Each end of a small pneumatic cylinder swivels on a pin like this, by up to 18° at every stroke, for millions of strokes.

Requirements, measured from the middle of the joint:
- The fork is 12 mm wide outside with 3.3 mm holes. Its gap is 4.1 mm at one end of the cylinder and 3.2 mm at the other, and one pin must suit both.
- A tongue in the gap holds a plastic bush, 3 mm long with a 3.33 mm bore.
- The cylinder's force is up to 55 N across the pin.
- The pin must stay in place under vibration, yet come out with simple tools.
- No lubricant is allowed, since sheets pass below.
- 400 a year.

A plastic bush running dry lasts only on a hard, smooth pin, so I turn this from 420 stainless, then harden and grind it. The diameter is 3.26 mm, which leaves 0.04 mm in the fork and 0.07 mm in the bush.

The wider gap is the worse case. The fork's ears are then centred 8.05 mm apart, and 55 N in the middle bends the pin with 55 x 8.05 / 4 = 111 N mm, or 33 MPa. That is little for hardened steel.

Crescent rings hold it at both ends, because they clip on from the side and come off with a screwdriver. The grooves start 6.05 mm from the middle, just outside the fork, and are 2.5 mm in diameter and 0.45 mm wide. At 15.2 mm overall, 1.1 mm of pin remains outside each groove, and 0.3 mm chamfers help it in.

The model, in CadQuery:

```python
"""Pivot pin."""

import cadquery as cq

PIN_PLAY = 0.04  # off each pin that runs
GROOVE_PLAY = 0.05
PIVOT_D, PIVOT_L, PIVOT_GRIP, PIVOT_CHAMFER = 3.3, 15.2, 12, 0.3  # clevis pin of a 10 mm pen cylinder
PIVOT_RING_T = 0.4
PIVOT_GROOVE_D = 2.5
PIVOT_PIN = (PIVOT_D, PIVOT_L, PIVOT_CHAMFER, PIVOT_GRIP, PIVOT_GROOVE_D, PIVOT_RING_T)


def grooved_pin(diameter, length, edge, grip, groove_d, ring_t):
    pin = (
        cq.Workplane("XY")
        .circle((diameter - PIN_PLAY) / 2)
        .extrude(length / 2, both=True)
        .faces("<Z or >Z")
        .edges()
        .chamfer(edge)
    )
    groove = (
        cq.Workplane("XY", origin=(0, 0, grip / 2 + GROOVE_PLAY))
        .circle(diameter / 2)
        .circle(groove_d / 2)
        .extrude(ring_t + GROOVE_PLAY)
    )
    return pin.cut(groove).cut(groove.mirror("XY"))


result = grooved_pin(*PIVOT_PIN)
```
